A small reducer turns the tool at the end of a robot's wrist. This part holds it in place and keeps dirt out. Heights run from the reducer's seat toward the tool.

- The wrist's end is round, 85 mm, with eight M3 threads, 9 deep, on a 68 circle.
- The reducer's flange is 77 mm across and 7 mm thick, with matching holes. Its body is 54 mm across and ends at 15 mm.
- The turning tool flange is 50 mm across from 17 to 34 mm. A seal 50 × 58 × 4 must run on it.
- A tool bracket wider than the flange turns beyond 34 mm. At zero a 4 mm gauge pin passes it, 36 mm from the axis and midway between two of the wrist's threads, and must find a hole here.
- The reducer's case takes up to 23 N m.
- 200 a year, close to the arc.

One ring can clamp the reducer, centre the seal and finish the wrist's outline. I turn it from 6061 tube, 85 mm across like the wrist, and end it at 26 mm. That leaves 8 mm to the bracket.

A 77 mm recess takes the reducer's flange. The rim stops 0.2 mm short of the wrist, so the screws press on the flange and not on the rim. Eight M3 screws at 2 kN hold 8 × 2,000 × 0.1 × 34 mm = 54 N m by friction on one face, more than twice the 23 N m.

Their heads are sunk 3.2 mm, and M3 × 30 screws then reach about 7 mm into the wrist. The seal sits in a 58 mm seat, 4 mm deep, in the outer face, turned to run within 0.05 mm of the recess. The gauge pin's hole is reamed 8 mm deep, between two screws.

The model, in build123d:

```python
"""Wrist cap."""

import math
from typing import NamedTuple
from build123d import *

UP = (0, 0, 1)
HANGING = (Align.CENTER, Align.CENTER, Align.MAX)
CENTRE = [(0, 0)]
LEAD_IN = 0.6
PITCH = {3: 0.5, 4: 0.7, 5: 0.8, 6: 1, 8: 1.25, 10: 1.5, 12: 1.75, 16: 2, 20: 2.5}
CLEAR = {3: 3.4, 4: 4.5, 5: 5.5, 6: 6.6, 8: 9, 10: 11, 12: 13.5, 16: 17.5, 20: 22}
HEAD = {3: 5.5, 4: 7, 5: 8.5, 6: 10, 8: 13, 10: 16, 12: 18, 16: 24, 20: 30}  # ISO 4762


def polar(radius, angle, centre=(0, 0)):
    return centre[0] + radius * math.cos(math.radians(angle)), centre[1] + radius * math.sin(math.radians(angle))


def ring(circle, count, start=0, centre=(0, 0)):
    return [polar(circle / 2, start + 360 * k / count, centre) for k in range(count)]


def point(way, level, spot):
    """A spot on the face that looks along way: (x, y) on a level face, (x, z) on a side, (y, z) on an end."""
    a, b = spot
    return Vector(a, b, level) if way[2] else Vector(a, level, b) if way[1] else Vector(level, a, b)


class Holes(NamedTuple):
    """Like holes in one face. kind: drill, sink (countersunk), tap, ream, pocket (milled) or seat (bored, with a lead-in)."""

    way: tuple
    level: float
    spots: list
    d: float
    depth: float
    kind: str = "drill"
    through: bool = False
    head: tuple = (0, 0)  # counterbore: diameter, depth
    pitch: float = 0

    def mouths(self, sunk=0):
        return [Plane(point(self.way, self.level, spot) - Vector(self.way) * sunk, z_dir=self.way).location for spot in self.spots]

    @property
    def drilled(self):
        """Depth of the tap drill."""
        return self.depth + (0 if self.through else 3 * self.pitch)

    def threads(self):
        return [{"male": False, "d": self.d, "pitch": self.pitch, "from": list(a.position), "to": list(b.position)} for a, b in zip(self.mouths(), self.mouths(self.depth))]


def tapped(way, level, spots, size, depth, through=False, pitch=0):
    return Holes(way, level, spots, size, depth, "tap", through, pitch=pitch or PITCH[size])


def clearance(way, level, spots, size, depth, sunk=0):
    return Holes(way, level, spots, CLEAR[size], depth, "drill", True, (HEAD[size] + (0.5 if size < 8 else 2), sunk) if sunk else (0, 0))


def zero_hole(way, level, spot, depth, through=False):
    """One of a pair across a joint: at the axis's zero a gauge pin slides through both"""
    return Holes(way, level, [spot], 4, depth, "ream", through)


def drill(*patterns):
    """Cuts hole patterns into the part being built."""
    for holes in patterns:
        with Locations(*holes.mouths()):
            Cylinder(holes.d / 2, holes.depth, align=HANGING, mode=Mode.SUBTRACT)
            if holes.kind == "tap" and not holes.through:
                Cylinder((holes.d - holes.pitch) / 2, holes.drilled, align=HANGING, mode=Mode.SUBTRACT)
            if holes.kind == "sink":
                Cone(holes.d / 2, holes.head[0] / 2, (holes.head[0] - holes.d) / 2, align=HANGING, mode=Mode.SUBTRACT)
            elif holes.kind == "seat":
                Cone(holes.d / 2, holes.d / 2 + LEAD_IN, LEAD_IN, align=HANGING, mode=Mode.SUBTRACT)
            elif holes.head[0]:
                Cylinder(holes.head[0] / 2, holes.head[1], align=HANGING, mode=Mode.SUBTRACT)


def outline(points):
    """A polygon of corners (a, b) or (a, b, radius)."""
    with BuildSketch() as shape:
        with BuildLine():
            Polyline(*[p[:2] for p in points], close=True)
        make_face()
        for p in points:
            if p[2:] and p[2]:
                fillet(shape.vertices().sort_by_distance((*p[:2], 0))[0], p[2])
    return shape.sketch


def turned(profile):
    """A solid of revolution about z from corners (diameter, z)."""
    with BuildPart() as round_piece:
        revolve(Plane.XZ * outline([(d / 2, *rest) for d, *rest in profile]), Axis.Z)
    return round_piece.part


class Reducer(NamedTuple):
    """A closed reducer with its own output bearing. The flange stands on z = 0; the output looks up."""

    name: str
    ratio: float
    flange: tuple  # diameter, thickness
    screws: tuple  # circle, count, size
    body: float
    depth: float
    height: float  # of the output face
    output: float
    threads: tuple  # circle, count, size, first angle
    bore: float  # round the input
    grams: tuple  # case, output, input

    def flange_spots(self, centre=(0, 0)):
        return ring(*self.screws[:2], 180 / self.screws[1], centre)

    def output_spots(self, centre=(0, 0)):
        return ring(*self.threads[:2], self.threads[3], centre)

    @property
    def holes(self):
        return clearance(UP, self.flange[1], self.flange_spots(), self.screws[2], self.flange[1])

    @property
    def output_threads(self):
        return tapped(UP, self.height, self.output_spots(), self.threads[2], 2 * self.threads[2])

    def pin_spot(self, centre=(0, 0)):
        """Midway between two of the output's threads."""
        return polar(self.threads[0] / 2, self.threads[3] + 180 / self.threads[1], centre)

    @property
    def outlet(self):
        """On larger reducers, the old grease leaves through the middle of the output"""
        return tapped(UP, self.height, CENTRE, 10, 10, pitch=1)

    @property
    def o_ring(self):
        """Bore and cord of the ring that seals the spigot of larger reducers."""
        return self.body - 3, 2


J6_UNIT = Reducer("strain wave reducer, shaft unit 14, 80 to 1, 7.8 N m", 80, (77, 7), (68, 8, 3), 54, 26, 19, 45, (34, 8, 3, 22.5), 12.2, (440, 160, 40))
WRIST_D = 85
J6_SEAT_Z = -61
WRIST_END_Z = -87
CAP_END = J6_SEAT_Z - WRIST_END_Z
FLANGE_SEAL = (50, 58, 4)
WRIST_CAP = [(J6_UNIT.flange[0] + 1, 0.2), (WRIST_D, 0.2), (WRIST_D, CAP_END - 1), (WRIST_D - 2, CAP_END), (FLANGE_SEAL[1] + 1, CAP_END), (FLANGE_SEAL[1], CAP_END - 0.5), (FLANGE_SEAL[1], CAP_END - FLANGE_SEAL[2]),
             (J6_UNIT.body + 1, CAP_END - FLANGE_SEAL[2]), (J6_UNIT.body + 1, J6_UNIT.flange[1]), (J6_UNIT.flange[0], J6_UNIT.flange[1]), (J6_UNIT.flange[0], 0.7)]
WRIST_CAP_HOLES = clearance(UP, CAP_END, J6_UNIT.flange_spots(), 3, CAP_END - J6_UNIT.flange[1], 3.2)
WRIST_CAP_ZERO = zero_hole(UP, CAP_END, (36, 0), 8)

with BuildPart() as cap:
    add(turned(WRIST_CAP))
    drill(WRIST_CAP_HOLES, WRIST_CAP_ZERO)

result = cap.part
```
